- Carries the moving end of a drag chain behind a sliding head.
- Datum: the rear face of the head's plate, y = 0, y to the rear; z = 0 is the underside of the chain's end link; x = 0 its middle.
- The plate has M3 threads at x = ±4, z = -15.
- The end link is 20 mm long in x and spans y = 5.5 to 35.5. M3 screws come down through its floor at x = ±4, y = 20.5.
- At one end of travel the next link turns down at once. Nothing may stand beyond x = ±10.
- Allow 10 N downward from chain and leads; the head runs at 800 mm/s.
- Indoors. 600 a year.

An angle bracket answers this: one flange on the plate, one under the link. It is laser-cut from 2 mm galvanised sheet and bent once, so it needs no coating.

The width is 18 mm. That supports the end link and leaves 1 mm at each side before the limit, so the next link can swing down freely. The upper flange runs to y = 36.5, under the chain's full width.

Two 4.2 mm holes take self-clinching M3 nuts from below. The chain's screws can then be driven from above, with no loose nut to hold.

At the plate's screws, 18 mm less two 3.4 mm holes leaves 11.2 mm. There 10 N at 20.5 mm gives 205 / 7.5 = 27 MPa, low for this steel.

CAD program (CadQuery, mm):

```python
"""X chain shelf."""

import cadquery as cq

CLEARANCE = {3: 3.4, 4: 4.5, 5: 5.5, 6: 6.6, 8: 9.0}
CLINCH_HOLE = 4.2
BEAM_H = 102
TRAY_T = 1.5
X_CHAIN = dict(width=30, height=18, rise=99.5, bend=60, upper=38, lower=58, link=20, holes=(14, 6))  # holes: from the moving end
X_CHAIN_Y = 109
X_SHELF_X, X_SHELF_W = X_CHAIN["upper"] - sum(X_CHAIN["holes"]) / 2, 18
Z_COVER_REAR = 88.5
CHAIN_SHELF_Z = BEAM_H / 2 + TRAY_T + X_CHAIN["rise"]

X_SHELF_HOLES = [X_CHAIN["upper"] - x - X_SHELF_X for x in X_CHAIN["holes"]]


def make_x_chain_shelf():
    """It carries the end link alone: at one end of travel the next link already turns down into the bend.

    The brief's datum lies at y = 88.5, z = 152 here; x and the way up are the same.
    """
    t, r = 2, 2  # sheet thickness, inside radius of the bend
    y, z = Z_COVER_REAR, CHAIN_SHELF_Z
    front, bottom = X_CHAIN_Y + 16, z - 23
    return (
        cq.Workplane("YZ")
        .polyline([(y, bottom), (y, z), (front, z), (front, z - t), (y + t, z - t), (y + t, bottom)])
        .close()
        .extrude(X_SHELF_W / 2, both=True)
        .edges(cq.selectors.NearestToPointSelector((0, y + t, z - t)))
        .fillet(r)
        .edges(cq.selectors.NearestToPointSelector((0, y, z)))
        .fillet(r + t)
        .copyWorkplane(cq.Workplane("XZ", origin=(0, y, z - 15)))
        .pushPoints([(x, 0) for x in X_SHELF_HOLES])
        .hole(CLEARANCE[3])
        .copyWorkplane(cq.Workplane("XY", origin=(0, X_CHAIN_Y, z)))
        .pushPoints([(x, 0) for x in X_SHELF_HOLES])
        .hole(CLINCH_HOLE)
    )


result = make_x_chain_shelf()
```
